The wheel of a double-inlet blower needs a centre plate to carry drive from its hub to 30 blades. All sizes are from the axis.

The hub has a 14 mm spigot, 2 mm long, and a 40 mm flange with three rivet holes on a 14.5 mm radius. The blades are 0.76 mm sheet. Each starts at 73 mm radius and leans 20° from the radial line. It is flat for its first 8 mm, then curves. At mid-length a notch, 4 mm deep and 1.4 mm wide, is cut into its inner edge to straddle the plate.

End rings hold the blades against centrifugal force, so the plate only drives and locates them. Torque is at most 1.4 N·m at 1,600 rpm. The wheel is balanced after assembly and works in damp, greasy air. Two per hood: 3,000 a year.

The blades' 1.4 mm notches suggest 1.21 mm sheet, which slips in with 0.2 mm of play. I use galvanised steel, laser cut or blanked, and leave it flat.

The disc is 161 mm across, so it ends where the blades begin to curve. That keeps all 30 slots straight. They are open at the rim, 1.06 mm wide, and lean 20° like the blades. Each begins 4 mm along the blade, where the blade's own notch ends, so the two interlock as the blade slides in from outside. About 15 mm of metal remains between slots.

At the centre a 14.15 mm hole fits the hub's spigot and centres the disc. Three 3.4 mm holes take rivets. At full torque each rivet carries 1.4 / (3 × 0.0145) = 32 N, and each blade takes less than 1 N. A few tack welds can remove the slots' play before balancing.

The part in CadQuery (millimetres):

```python
"""Wheel disc."""

import cadquery as cq

T = 1.21
GAP = 0.3
RIVET_HOLE = 3.4
BLADES = 30
BLADE_T = 0.76
BLADE_ROOT = 73
BLADE_LEAN = 20
BLADE_LEG = 8
NOTCH = 4
SLOT_PLAY = 0.3
DISC_D = 161
SPIGOT_D = 14
HUB_RIVET_R = 14.5

slot = (
    cq.Workplane("XY")
    .box(BLADE_LEG, BLADE_T + SLOT_PLAY, 2 * T, centered=(False, True, True))
    .translate((NOTCH, -BLADE_T / 2, 0))
    .rotate((0, 0, 0), (0, 0, 1), BLADE_LEAN)
    .val()
)

result = (
    cq.Workplane("XY")
    .circle(DISC_D / 2)
    .circle((SPIGOT_D + GAP / 2) / 2)
    .polarArray(HUB_RIVET_R, 30, 360, 3)
    .circle(RIVET_HOLE / 2)
    .extrude(T / 2, both=True)
    .polarArray(BLADE_ROOT, 0, 360, BLADES)
    .eachpoint(lambda loc: slot.moved(loc), combine="cut")
)
```
